Hair scissors need a moving half, driven by the thumb. Measure from the pivot axis in the plane of the cut: tip −y, spine +x, outer side +z, in mm.

- Make 50,000 a year, for wet hair and disinfectant.
- The thumb presses the ring with up to 40 N; nothing may stay bent.
- The fixed half lies against z = 0. Shut, its edge passes (4.3, −8) and (2.5, −45), its spine (−4.2, −20) and (−2.6, −50). Blades cover each other's edges, and rub only at the edges.
- The fixed ring, Ø25.4 at (12.5, 70.5), z ±1.8, must end the stroke as the tips cross.
- An M3 × 0.5 screw enters from z = 0, threaded from z = 0.3 to 3.15. A nylon plug in its side at z = 1.7 needs thread around it.
- An oval soft insert sits at (−12.2, 71.6), long axis 12° from y, leaning outward: groove 19.5 × 24.3, 3.3 wide.
- Cutting length: at least 50.

The screw decides the thickness at the pivot. At 3.3 mm the half keeps the screw's end 0.15 mm inside its back, gives about 2.8 mm of engaged thread and closes round the nylon plug. The hole is tapped while the steel is soft, and a 3.7 mm countersink keeps the start of the thread below the bearing face.

I forge the half in 420 stainless and harden it to 53 HRC: one piece from tip to ring, with a shank that sees about 230 MPa at 40 N. The inner face is flat at the pivot and relieved by 2.5° behind a 60 mm edge, so the edge rubs and the rest of the blade doesn't.

The ring's bore is 19.2 by 24 mm, 0.15 mm a side tighter than the insert's groove, and its 3.6 mm thickness fills the 3.3 mm slot with the same squeeze. Its wall is 2.6 mm. The fixed ring reaches 0.2 mm over the centre line, so I grind a flat on this ring at x = −0.2, where steel meets steel and the stroke ends.

CAD program (FreeCAD, mm):

```python
"""Thumb half."""

import FreeCAD as App
import Part
from FreeCAD import Vector
from math import cos, radians, sin, sqrt, tan

BLADE, THICK, TIP_THICK = 68, 3.3, 1    # pivot to tip; thickness at the pivot and at the tip
HANDLE = 1.8                            # half the thickness of a ring, which lies about the plane of the cut
SHANK_FROM, SHANK_TO = 18, 56           # the outer face falls from THICK to HANDLE along here
DRAFT, ROUND, BORE_ROUND = 6, 1.4, 0.7  # of the forging
INNER_STOCK, FACET_STOCK = 1, 0.4       # forged onto the inner face and the blade's facet
BAR = [(-10.9, 60, 0), (-5.5, 28, 120), (-4.1, -35, 300), (-1.7, -69.5, 1.7), (2, -69.5, 1.7), (4.4, -32, 300),
       (6.2, 18.6, 2), (-1, 24.4, 9), (-7.3, 60, 0)]
RING_WALL, NECK_BLEND = 2.6, 2.5
FINGER_RING, FINGER_BORE = (-12.5, 70.5), (10.1, 10.1, 10.1)                                # round
THUMB_RING = App.Placement(Vector(-12.2, 71.6, 0), App.Rotation(Vector(0, 0, 1), 12))
THUMB_BORE = (9.6, 12, 8.5)                                                                 # oval, along the shank
STOP = -(FINGER_RING[0] + FINGER_BORE[0] + RING_WALL)
EDGE = [(-4.3, -8), (-3.6, -26), (-2.5, -45), (0.3, -70)]
SPINE = [(5.5, 22), (4.2, -20), (2.6, -50), (0, -70)]
HEEL = [(7, 18, 0), (-1.5, 24.8, 9), (-6.5, 49, 30), (-6.1, 55.5, 0)]
TIP = [(-2, -BLADE), (2, -BLADE)]
BLADE_FACET = (EDGE, 0.5, 24)
CUTTING_EDGE = (EDGE, 0, 45)            # bevel
SPINE_FACE = (SPINE, 0, -85)
SPINE_FACET = (SPINE, 1.9, -50)
HEEL_FACET = (HEEL, 1.4, 38)            # runs on along the shank to the ring
TIP_BEVEL = (TIP, 0, 55)
SHOULDER = 45                           # slope of the forged shoulder from which the blade's facet starts
STEP = App.Placement(Vector(-4, 22.5, 0), App.Rotation(Vector(0, 0, 1), 30))
STEP_R, RIDE = 4, 26.5
SET = (0, 0.025, 0.07, 0.18)
RELIEF, RUN_OUT = 2.5, 5.5
THREAD = 3
COUNTERSINK = 3.7


def joint(bore, grow=0):
    """Where two of the four arcs of a ring's outline meet, `grow` outside its bore."""
    a, b, end = (r + grow for r in bore)
    flank = (a * a + b * b - 2 * b * end) / (2 * (a - end))
    return end * (flank - a) / (flank - end), flank * (b - end) / (flank - end)


def arc(start, middle, end):
    """An arc through three points."""
    return Part.Arc(start, middle, end).toShape()


def tangent_arc(edge, end):
    """An arc that runs on smoothly from the end of an edge to a point."""
    start = edge.valueAt(edge.LastParameter)
    along = edge.tangentAt(edge.LastParameter)
    length = (end - start).Length
    chord = (end - start) * (1 / length)
    middle = start + (along + chord) * (length / (2 * (1 + along.dot(chord))))
    return arc(start, middle, end)


def oval(ring, bore):
    """The edges of a ring's bore, four arcs."""
    a, b, _ = bore
    x, y = joint(bore)
    points = [
        ring.multVec(Vector(*p))
        for p in ((x, -y), (a, 0), (x, y), (0, b), (-x, y), (-a, 0), (-x, -y), (0, -b), (x, -y))
    ]
    return [arc(*points[i:i + 3]) for i in (0, 2, 4, 6)]


def rounded(corners):
    """The edges of an open line with rounded corners (x, y, radius)."""
    edges = []
    last = Vector(*corners[0][:2])
    for before, corner, after in zip(corners, corners[1:], corners[2:]):
        point = Vector(*corner[:2])
        back = (Vector(*before[:2]) - point).normalize()
        on = (Vector(*after[:2]) - point).normalize()
        reach = corner[2] / tan(back.getAngle(on) / 2)
        start, end = point + back * reach, point + on * reach
        edges.append(Part.makeLine(last, start))
        edges.append(tangent_arc(edges[-1], end))
        last = end
    edges.append(Part.makeLine(last, Vector(*corners[-1][:2])))
    return edges


def curve(points):
    """A line through two points, two tangent arcs through four, or rounded corners (x, y, radius)."""
    if len(points) == 2 or len(points[0]) == 3:
        return rounded(points)
    first, second, third, fourth = (Vector(*p) for p in points)
    edge = arc(first, second, third)
    return [edge, tangent_arc(edge, fourth)]


def outline(ring, bore):
    """Ring and shank with blade, counter-clockwise, with blends at the neck."""
    end = bore[2] + RING_WALL
    centre = ring.multVec(Vector(0, bore[2] - bore[1], 0))
    necks = []
    for near, far, side in ((BAR[0], BAR[1], -1), (BAR[-1], BAR[-2], 1)):
        near, far = Vector(*near[:2]), Vector(*far[:2])
        along = (far - near).normalize()
        out = Vector(0, 0, side).cross(along)
        offset = NECK_BLEND - (centre - near).dot(out)
        run = (centre - near).dot(along) + sqrt((end + NECK_BLEND) ** 2 - offset ** 2)
        on_bar = near + along * run
        on_ring = centre + (on_bar + out * NECK_BLEND - centre) * (end / (end + NECK_BLEND))
        necks.append((on_bar, on_ring))
    (left_bar, left_ring), (right_bar, right_ring) = necks

    edges = rounded([(left_bar.x, left_bar.y, 0)] + BAR[1:-1] + [(right_bar.x, right_bar.y, 0)])
    x, y = joint(bore, RING_WALL)
    joints = [ring.multVec(Vector(*p)) for p in ((x, -y), (x, y), (-x, y), (-x, -y))]
    for point in [right_ring] + joints + [left_ring, left_bar]:
        edges.append(tangent_arc(edges[-1], point))
    return edges


def drafted(outline_edges, angle):
    """A solid with sides drafted both ways from a smooth, counter-clockwise outline at the parting."""
    up = Vector(0, 0, 1)
    sections = []
    for z in (-THICK - 0.2, 0, THICK + 0.2):
        inset = abs(z) * tan(radians(angle))
        edges = []
        for edge in outline_edges:
            first, last = edge.FirstParameter, edge.LastParameter
            start, middle, end = (
                edge.valueAt(t) + up.cross(edge.tangentAt(t)) * inset + up * z
                for t in (first, (first + last) / 2, last)
            )
            if isinstance(edge.Curve, Part.Line):
                edges.append(Part.makeLine(start, end))
            else:
                edges.append(arc(start, middle, end))
        sections.append(Part.Wire(edges))
    return Part.makeLoft(sections, True, True)


def wedge(facet, stock=0, shoulder=0):
    """What a facet takes off the steel: a section swept along its line, and back up a shoulder at its start."""
    points, height, angle = facet
    path = curve(points)
    start = path[0].valueAt(path[0].FirstParameter)
    along = path[0].tangentAt(path[0].FirstParameter)
    # x runs to the left of the path and rises at `angle` from `height`, y stands square on that slope
    up = Vector(0, 0, 1)
    left = up.cross(along)
    x = left * cos(radians(angle)) + up * sin(radians(angle))
    y = up * cos(radians(angle)) - left * sin(radians(angle))
    origin = start + up * (height + stock)
    half_width = x * (2.5 * THICK)
    corners = [
        origin - half_width,
        origin + half_width,
        origin + half_width + y * THICK,
        origin - half_width + y * THICK,
    ]
    section = Part.makePolygon(corners + corners[:1])
    cut = Part.Wire(path).makePipeShell([section], True, False)
    if shoulder:
        slope = y * tan(radians(shoulder)) - along
        cut = cut.fuse(Part.Face(section).extrude(slope * (2 * THICK)))
    return cut


def under_bow():
    """What lies under the blade's inner face, bowed along it and relieved across it."""
    relief = tan(radians(RELIEF))
    points = [Vector(0, y, -drop - x * relief) for (x, y), drop in zip(EDGE, SET)]
    spline = Part.BSplineCurve()
    spline.interpolate(points)
    bow = spline.toShape()
    lead = points[0] - bow.tangentAt(bow.FirstParameter) * RUN_OUT
    down = Vector(0, 0, -THICK)
    rest = Part.makePolygon([points[-1], points[-1] + down, lead + down, lead, points[0]])
    side = Part.Face(Part.Wire([bow] + rest.Edges))
    across = Vector(1, 0, relief) * (3 * THICK)
    return side.extrude(across).fuse(side.extrude(across * -1)).removeSplitter()


def under_ride(stock=0, length=RIDE):
    """What lies under the inner face, from the ramp toward the tip."""
    start = Vector(-BLADE, -stock - length, -stock)
    foot = Vector(-BLADE, STEP_R - stock, -STEP_R - stock)
    flat = Part.makeLine(start, Vector(-BLADE, -stock, -stock))
    ramp = tangent_arc(flat, foot)
    rest = Part.makePolygon([foot, foot - Vector(0, 0, STEP_R), start - Vector(0, 0, 2 * STEP_R), start])
    ride = Part.Face(Part.Wire([flat, ramp] + rest.Edges)).extrude(Vector(2 * BLADE, 0, 0))
    ride.Placement = STEP
    return ride


def is_flat(face):
    """Whether a face lies rather than stands."""
    u0, u1, v0, v1 = face.ParameterRange
    return abs(face.normalAt((u0 + u1) / 2, (v0 + v1) / 2).z) > 0.5


def make_forging(ring, bore):
    # Outline: ring and shank with blade, drafted both ways from the parting
    forging = drafted(outline(ring, bore), DRAFT)
    # Side view: thickest at the pivot, falling to the tip and to the ring
    box = forging.BoundBox
    front, back = min(y for _, y, _ in BAR) - 1, box.YMax + 1
    shank_from, shank_to = Vector(0, SHANK_FROM, THICK), Vector(0, SHANK_TO, HANDLE)
    tip = Vector(0, front, TIP_THICK)
    top = Part.makeLine(shank_from, Vector(0, 0, THICK))
    rest = Part.makePolygon(
        [tip, Vector(0, front, -HANDLE), Vector(0, back, -HANDLE), Vector(0, back, HANDLE), shank_to]
    )
    fall = Part.BSplineCurve()
    fall.interpolate([shank_to, shank_from], InitialTangent=Vector(0, -1, 0), FinalTangent=Vector(0, -1, 0))
    profile = Part.Face(Part.Wire([top, tangent_arc(top, tip)] + rest.Edges + [fall.toShape()]))
    side = profile.extrude(Vector(box.XLength, 0, 0))
    side = side.fuse(profile.extrude(Vector(-box.XLength, 0, 0))).removeSplitter()
    forging = forging.common(side)
    # Round all edges
    flats = [f for f in forging.Faces if is_flat(f)]
    walls = [e for f in forging.Faces if not is_flat(f) for e in f.Edges]
    rims = [e for f in flats for e in f.Edges if any(e.isSame(w) for w in walls)]
    forging = forging.makeFillet(ROUND, rims)
    forging = forging.cut(drafted(oval(ring, bore), -DRAFT))
    rims = [e for f in forging.Faces if is_flat(f) for w in f.Wires if not w.isSame(f.OuterWire) for e in w.Edges]
    forging = forging.makeFillet(BORE_ROUND, rims)
    # The dies also form the inner face and the wedge of the blade, with stock, and the narrow facets to size
    forging = forging.cut(under_ride(INNER_STOCK, 2 * BLADE))
    forging = forging.cut(wedge(BLADE_FACET, FACET_STOCK, SHOULDER))
    for facet in (SPINE_FACET, HEEL_FACET):
        forging = forging.cut(wedge(facet))
    return forging


def make_half(ring, bore):
    # Inner face: the flat ride, then the blade's, bowed along it and relieved across it
    half = make_forging(ring, bore).cut(under_ride()).cut(under_bow())
    # Ground faces of the outer side
    for facet in (BLADE_FACET, SPINE_FACE, CUTTING_EDGE, TIP_BEVEL):
        half = half.cut(wedge(facet))
    return half


hole = Part.makeCylinder(THREAD / 2, 2 * THICK).fuse(Part.makeCone(COUNTERSINK / 2, 0, COUNTERSINK / 2))
half = make_half(THUMB_RING, THUMB_BORE).cut(hole)
stop = Part.makeBox(
    RING_WALL, 2 * THUMB_BORE[1], 2 * THICK, Vector(STOP, THUMB_RING.Base.y - THUMB_BORE[1], -THICK)
)

result = half.cut(stop)
Part.show(result)
```
